A slipping clutch guards a robot truck's gears. In it a plain steel gear disc runs loose on a 6 mm shaft between two steel plates, 32 mm in diameter, that turn with the shaft. A spring presses the stack together with 215 N. You design the friction lining between plate and disc; the clutch takes one on each side, and each stays with its plate.

The clutch must carry the motor's peak of 1.23 N m without slipping, and let go below 2.2 N m. It slips only for moments, under a blow, but it should then slip smoothly and not seize or mark the steel. The stack has room for up to 1.5 mm of lining a side. It runs dry, in a dusty cover. Four linings a year.

Two faces under 215 N have to give between 1.23 and 2.2 N m. I chose a moulded friction sheet without metal in it, at about 0.35 on dry steel: it grips evenly, lets go smoothly and does not score the disc. Cork has the friction too, but it is too soft for the pressure here, as the sum below shows.

I cut a plain ring, 32 mm outside to match the plate and 18 mm inside. Its mean friction radius is 12.8 mm, so the clutch slips at 2 x 215 x 12.8 x 0.35 = 1.9 N m. A lining that ran in to the shaft would act at only 11 mm and slip at 1.65 N m, which leaves less in hand over the motor's peak once the lining wears. The pressure on the ring is 215 / 550 = 0.4 MPa. Handbooks allow dry cork about 0.1 MPa at most, so a cork ring would be loaded four times too high: it would crush and wear fast, the spring would slacken, and the clutch could then slip under the motor's peak. The moulded sheet bears 1 MPa, two and a half times the load. The grade to order is one rated near 0.35 on dry steel; from 0.23 to 0.39 the clutch slips between 1.27 and 2.15 N m, within its limits.

The sheet is 1 mm thick, within the 1.5 mm allowed, and is glued to its plate. A water jet cuts the few rings needed straight from the moulded sheet, without a die.

The part in FreeCAD (millimetres):

```python
"""Slipper pad."""

import FreeCAD as App
import Part
from FreeCAD import Vector

SLIPPER_D = 32
SLIPPER_PAD_T = 1  # moulded friction sheet without metal, about 0.35 on dry steel, good for 1 MPa; cork would crush
SLIPPER_PAD_BORE = 18

pad = Part.makeCylinder(SLIPPER_D / 2, SLIPPER_PAD_T)
bore = Part.makeCylinder(SLIPPER_PAD_BORE / 2, SLIPPER_PAD_T + 2, Vector(0, 0, -1))

result = pad.cut(bore)
Part.show(result)
```
